Four cables, a bundle 16 mm across, run through the middle of a robot's forearm drive. Around them a hollow shaft spins at up to 3300 rpm. Your part keeps the two apart, and it also closes the grease room at the rear.

Measure from the front face of the output sleeve, rearward. The sleeve has a Ø26 bore, 22 mm long, and turns with the forearm, ±170° at up to 360°/s; the part turns with it. The fast shaft has a Ø29 bore from 38 to 86 mm. A lip seal for a Ø26 shaft sits in the housing from 100 to 107 mm, and behind it the housing's bore is Ø28 as far as 117 mm. In front of the sleeve, a face of Ø44 is free around the bore.

No outside load; grease outside, cables inside. One per robot, 400 robots a year.

The fast shaft leaves 1.5 mm all round a 26 mm tube, so the wall must be thin and still straight over its length. I turn it from hollow C45 bar and blacken it.

Behind its flange the outside is 25.96 mm, up to a short taper at the rear end. That one size slides into the sleeve, where retaining compound holds it, clears the fast shaft, and serves as the running surface for the seal. At 360°/s the surface moves only 0.08 m/s under the lip, so a good turned finish should do without grinding.

The bore is 21 mm. The 16 mm bundle passes freely and the wall stays near 2.5 mm.

A flange of 30 mm, 3 mm thick, stops against the sleeve's front face and sets the depth. From there the tube runs 112 mm back, 5 mm past the seal. The tube comes from the grease side, against the open side of the lip, and could fold it over. A 0.5 mm chamfer would leave Ø24.96 at the tip, where a seal for a 26 mm shaft wants about Ø23.5. So the rear end tapers to Ø23.5 over the last 3 mm, at 22° to the axis, which still leaves 2 mm of full diameter behind the seal. I polish the edge where the taper begins, so that it doesn't scratch the lip. Between the taper and the bore's chamfer the tip keeps a rim 0.75 mm wide, enough for an end that carries no load.

CAD program (CadQuery, mm):

```python
"""J4 guard tube."""

import cadquery as cq

LEAD_IN = 0.5

# (diameter, z of its end) of each step; the tube starts at z = -3
START = -3
FLANGE = (30, 0)
TUBE = (25.96, 112)
BORE = 21
J4_GUARD_TAPER = (23.5, 3)  # diameter at the tip, length; it leads the rear end through the seal's lip

flange_r, shoulder = FLANGE[0] / 2, FLANGE[1]
tube_r, end = TUBE[0] / 2, TUBE[1]
bore_r = BORE / 2
tip, length = J4_GUARD_TAPER

# half section (radius, z), with a chamfer at each outer corner
result = (
    cq.Workplane("XZ")
    .polyline([
        (bore_r + LEAD_IN, START),
        (flange_r - LEAD_IN, START),
        (flange_r, START + LEAD_IN),
        (flange_r, shoulder - LEAD_IN),
        (flange_r - LEAD_IN, shoulder),
        (tube_r, shoulder),
        (tube_r, end - length),
        (tip / 2, end),
        (bore_r + LEAD_IN, end),
        (bore_r, end - LEAD_IN),
        (bore_r, START + LEAD_IN),
    ])
    .close()
    .revolve(360, (0, 0), (0, 1))
)
```
